A hatch in a flat 3 mm aluminium foredeck needs a raised rim that keeps deck water out and meets the cover's seal. The opening is 980 mm long, 818 mm wide at the front and 1,336 mm at the rear, with corners of 38 mm radius. With the cover shut, the seal's bed lies 39 mm above the deck. The seal is soft hollow sponge, 20 mm square, and wants 6 mm of squeeze; its middle runs 2 mm outside the edge of the opening. A 100 kg person may stand on the cover, in salt spray and frost. Ten of these rims are needed a year.

The seal fixes the height: 39 mm less the squeezed 14 mm leaves a rim 25 mm high. I bend it from 25 x 4 mm flat bar in 6063-T6, stood on edge and welded to the deck all round.

The bar bends the easy way, across its 4 mm thickness. The inside radius is 38 mm, more than nine thicknesses, and it matches the corners of the opening. The soft seal can follow that curve without creasing. Since the sides slant, the front corners turn by 75° and the rear ones by 105°.

The inner face is flush with the deck's cut edge, which leaves no ledge to catch cargo, and the middle of the bar runs under the middle of the seal. One bar goes all the way round. Its ends meet in the middle of the front side, on a straight run, with a 0.15 mm gap for a single butt weld.

The model, in OpenSCAD:

```openscad
// Fore coaming.

$fn = 96;

SEAM = 0.15;
FORE_COVER = [[440, -3150], [720, -2090]];  // port corners
COAMING_IN = 38;
COAMING_T = 4;
COAMING_H = 30;
COAMING_R = 40;
LAND_T = 5;
FORE_COAMING_H = COAMING_H - LAND_T;

eps = 0.01;

module fore_hatch() {
    polygon([
        FORE_COVER[0],
        FORE_COVER[1],
        [-FORE_COVER[1].x, FORE_COVER[1].y],
        [-FORE_COVER[0].x, FORE_COVER[0].y]
    ]);
}

// The area inside a line that runs round the hatch, so far out from the middle of the coaming.
module coaming_line(out = 0) {
    offset(r = COAMING_R + out)
        offset(delta = -COAMING_IN - COAMING_R)
            fore_hatch();
}

module bar() {
    linear_extrude(FORE_COAMING_H)
        difference() {
            coaming_line(COAMING_T / 2);
            coaming_line(-COAMING_T / 2);

            // seam between the ends of the bar
            translate([-SEAM / 2, FORE_COVER[0].y + COAMING_IN - COAMING_T / 2 - eps])
                square([SEAM, COAMING_T + 2 * eps]);
        }
}

bar();
```
